Servo motor shaft, 5,000 a year, up to 2000 rpm. Datum: the motor's mounting face; plus is rearward, in mm.

- Customer's hub: 35 h6, end at -65, key 10 x 8 x 50 centred at -36, M12 end thread.
- Optional oil seal: for a 40 shaft, sits from -3.2 to 3.8.
- Front bearing: bore 40, from 9 to 32, fixed both ways; it goes on from the front.
- Rotor core: bore 50, from 60 to 240, with a 7.9 wide tongue reaching in to 22.3 from the axis. Balance rings, bore 49.96 and 8 wide, sit at both its ends. All go on from the rear.
- Rear bearing: bore 30, from 276 to 292. Behind it is a 22 passage.
- Encoder: taper 1:10, 9 at the large end, from 316 to 326, drawn on by an M4 screw.
- Loads: 120 N m peak; 784 N across at -36; 392 N along.

Pieces arrive from both ends, so the diameters fall away from one 55 mm collar just ahead of the first balance ring. The collar is the stop for the balance rings and the core.

The keyway is the weak spot. Taken as a 30 mm round with the M12 thread inside, it carries 120 N m at 23 MPa. The side load adds about 7 MPa of bending at the circlip groove. C45 has ample reserve, and it turns and grinds well.

The 40 mm journal begins at -4, so the seal's lip has a ground surface to run on. The front bearing sits between a 50 mm shoulder and a circlip groove.

The core's seat is 50.06 mm for a press fit. An 8 mm groove along it, open to the rear, takes the tongue and keeps the core's sheets in line.

Behind the rear journal the tail is 20 mm, 1 mm clear of its passage all round. Bearing seats, core seat and taper are ground between centres, so that they run true together.

The part in build123d (millimetres):

```python
"""Shaft."""

import math
from build123d import *

FLANGE_T = 18
HOUSING_L = 265
REAR_T = 17
HOUSING_END = FLANGE_T + HOUSING_L
REAR_FACE = HOUSING_END + REAR_T
LEAD_IN = 0.5
PITCH = {3: 0.5, 4: 0.7, 5: 0.8, 8: 1.25, 12: 1.75}
TAP_DRILL = {3: 2.5, 4: 3.3, 5: 4.2, 8: 6.8, 12: 10.2}
SPIGOT_L = 7
FRONT_BEARING = (40, 90, 23)  # 6308
FRONT_BEARING_AT = 9
FRONT_BEARING_END = FRONT_BEARING_AT + FRONT_BEARING[2]
REAR_BEARING = (30, 62, 16)  # 6206
REAR_BEARING_AT = HOUSING_END - SPIGOT_L
PAD_H = 4
SHEET, SHEETS = 0.5, 360
STACK = SHEET * SHEETS
STACK_AT = 60
STACK_END = STACK_AT + STACK
STACK_MIDDLE = STACK_AT + STACK / 2
CORE_BORE, CORE_FIT = 50, 0.06
DRIVE_GROOVE_W, DRIVE_GROOVE_FLOOR = 8, 22  # a tongue of each of the core's sheets lies in it and sets them in line
RING_T = 8
SHAFT_D, SHAFT_OUT, SHAFT_STEP = 35, 65, -4
KEY_W, KEY_H, KEY_L, KEYWAY_DEPTH, KEY_AT = 10, 8, 50, 5, -36  # DIN 6885 A
KEYWAY_W = KEY_W - 0.03  # the middle of P9
END_THREAD_D, END_THREAD_L, END_CENTRE_D = 12, 25, 15
JOURNAL_FIT = 0.01  # in the upper half of k5
FRONT_JOURNAL, REAR_JOURNAL = FRONT_BEARING[0] + JOURNAL_FIT, REAR_BEARING[0] + JOURNAL_FIT
CLIP_GROOVE_D = 37.5
CLIP_GROOVE_W = 1.85
FRONT_NECK_D, COLLAR_D, COLLAR_T, REAR_NECK_D, TAIL_D = 50, 55, 6, 38, 20
TAPER_D, TAPER_L, TAPER = 9, 10, 1 / 10
TAIL_THREAD, TAIL_CENTRE_D = 11, 5.5
LEG_H = 8
FEET_AT = REAR_FACE + PAD_H
PLATE_AT = FEET_AT + LEG_H
ENCODER_AT = PLATE_AT + 2
TAPER_AT = ENCODER_AT + 2
SHAFT_END = TAPER_AT + TAPER_L
TOP = (Align.CENTER, Align.CENTER, Align.MAX)


def tan(degrees):
    return math.tan(math.radians(degrees))


def turned(points):
    """The solid of revolution about z of a list of (radius, z) or (radius, z, fillet)."""
    with BuildPart() as body:
        with BuildSketch(Plane.XZ) as half:
            Polygon(*[point[:2] for point in points], align=None)
            for r, z, *rounded in points:
                if rounded:
                    fillet(half.vertices().sort_by_distance((r, z, 0))[0], rounded[0])
        revolve(axis=Axis.Z)
    return body.part


def drill_depth(d, thread):
    """How deep the full diameter of a tap drill goes."""
    return thread + 2.5 * PITCH[d]


def tapped(d, thread):
    """A blind tapped hole, down from z = 0: thread, run-out and the drill's point."""
    r, deep = TAP_DRILL[d] / 2, drill_depth(d, thread)
    return turned([(0, 0), (d / 2, 0), (d / 2, -thread), (r, -thread), (r, -deep), (0, -deep - r * tan(20))])


def shaft_steps():
    """(diameter, from, to) of the shaft's plain lengths, front to rear."""
    collar, core_end = STACK_AT - RING_T, STACK_END + RING_T
    journal_end = REAR_BEARING_AT + REAR_BEARING[2] + 1
    return [(SHAFT_D, -SHAFT_OUT, SHAFT_STEP), (FRONT_JOURNAL, SHAFT_STEP, FRONT_BEARING_END), (FRONT_NECK_D, FRONT_BEARING_END, collar - COLLAR_T),
            (COLLAR_D, collar - COLLAR_T, collar), (CORE_BORE + CORE_FIT, collar, core_end + 2), (REAR_NECK_D, core_end + 2, REAR_BEARING_AT),
            (REAR_JOURNAL, REAR_BEARING_AT, journal_end), (TAIL_D, journal_end, ENCODER_AT - 3), (TAPER_D, ENCODER_AT - 3, TAPER_AT)]


def shaft_profile():
    """(radius, z) from the front end to the rear one, with a chamfer on every outer corner but the taper's."""
    steps, points = shaft_steps(), []
    for k, (d, start, end) in enumerate(steps):
        r, edge = d / 2, 1 if d > TAIL_D else LEAD_IN
        rises, falls = k == 0 or steps[k - 1][0] < d, k + 1 < len(steps) and steps[k + 1][0] < d
        edge = LEAD_IN if d in (COLLAR_D, FRONT_NECK_D) else edge
        points += [(r - edge, start), (r, start + edge)] if rises else [(r, start)]
        points += [(r, end - edge), (r - edge, end)] if falls else [(r, end)]
    return points + [((TAPER_D - TAPER * TAPER_L) / 2, SHAFT_END)]


with BuildPart() as shaft:
    add(turned([(0, -SHAFT_OUT), *shaft_profile(), (0, SHAFT_END)]))
    with BuildSketch(Plane.XY.offset(FRONT_BEARING_AT)):
        Circle(COLLAR_D / 2)
        Circle(CLIP_GROOVE_D / 2, mode=Mode.SUBTRACT)
    extrude(amount=-CLIP_GROOVE_W, mode=Mode.SUBTRACT)
    with BuildSketch(Plane.XZ.offset(KEYWAY_DEPTH - SHAFT_D / 2)):
        with Locations((0, KEY_AT)):
            SlotOverall(KEY_L, KEYWAY_W, rotation=90)
    extrude(amount=-KEY_H, mode=Mode.SUBTRACT)
    with BuildSketch(Plane.XZ.offset(-DRIVE_GROOVE_FLOOR)):  # open to the rear
        with Locations((0, STACK_MIDDLE + RING_T)):
            SlotCenterToCenter(STACK + 2 * RING_T, DRIVE_GROOVE_W, rotation=90)
    extrude(amount=-KEY_H, mode=Mode.SUBTRACT)
    with Locations(Location((0, 0, -SHAFT_OUT), (180, 0, 0))):
        add(tapped(END_THREAD_D, END_THREAD_L), mode=Mode.SUBTRACT)
        Cone(0, END_CENTRE_D / 2, END_CENTRE_D / 2 / tan(30), align=TOP, mode=Mode.SUBTRACT)
    with Locations((0, 0, SHAFT_END)):
        add(tapped(4, TAIL_THREAD), mode=Mode.SUBTRACT)
        Cone(0, TAIL_CENTRE_D / 2, TAIL_CENTRE_D / 2 / tan(30), align=TOP, mode=Mode.SUBTRACT)

result = shaft.part
```
